Each stack of our plate mover carries a small sighting plate that faces the robot. It shows five round marks of 4.5 mm: one in the middle, and four at ±13 mm across and ±6 mm up.

It sits in a seat in the stack's cross bar, 62.6 mm wide and 5.5 mm deep; the bar is 27 mm high. Two M3 x 5 screws come through the seat's floor from behind, 22.5 mm either side of the middle, and stand 3 mm out of it. The end of the robot's arm passes 0.3 mm in front of the bar's face, and must clear this part by at least 2 mm. Dry laboratory air, no load. Three stacks a robot make 450 a year.

The depth is the tight size. With 5.5 mm of seat, 0.3 mm in front of it and 2 mm to keep free, 3.8 mm remain. The screws reach 3 mm, so a sheet of 3.04 mm uses their whole thread, and no tip stands out toward the arm. The arm's end then passes by 2.8 mm.

The marks are plain through holes, which cannot wear off or peel as print would. The laser cuts them with the outline in one go, so they keep their places to each other. The plate is 62 x 25 mm with 2 mm corners, 0.3 mm a side inside its seat and within the bar's height.

I use 5052-H32 sheet, tapped M3 at ±22.5 mm. With the threads in the target, its face has no screw heads among the marks.

CAD program (build123d, mm):

```python
"""Stack target."""

from build123d import *

TARGET_W, TARGET_H, TARGET_T, TARGET_SCREW = 62, 25, 3.04, 22.5
DOWN = (Align.CENTER, Align.CENTER, Align.MAX)
Z = Vector(0, 0, 1)


def corners(x, y, at=(0, 0)):
    return [(at[0] + i * x, at[1] + j * y) for i in (1, -1) for j in (1, -1)]


def facing(way, points, z=None):
    """Places whose z axis points that way; flat points lie at the height z."""
    return [Location(Plane((*p, z) if len(p) == 2 else p, z_dir=way)) for p in points]


def drilled(places, d, deep):
    with Locations(*places):
        Cylinder(d / 2, deep, align=DOWN, mode=Mode.SUBTRACT)


with BuildPart() as target:
    with BuildSketch():
        RectangleRounded(TARGET_W, TARGET_H, 2)
    extrude(amount=TARGET_T)
    drilled(facing(Z, corners(13, 6) + [(0, 0)], TARGET_T), 4.5, TARGET_T)
    drilled(facing(Z, [(s * TARGET_SCREW, 0) for s in (1, -1)], TARGET_T), 3, TARGET_T)

result = target.part
```
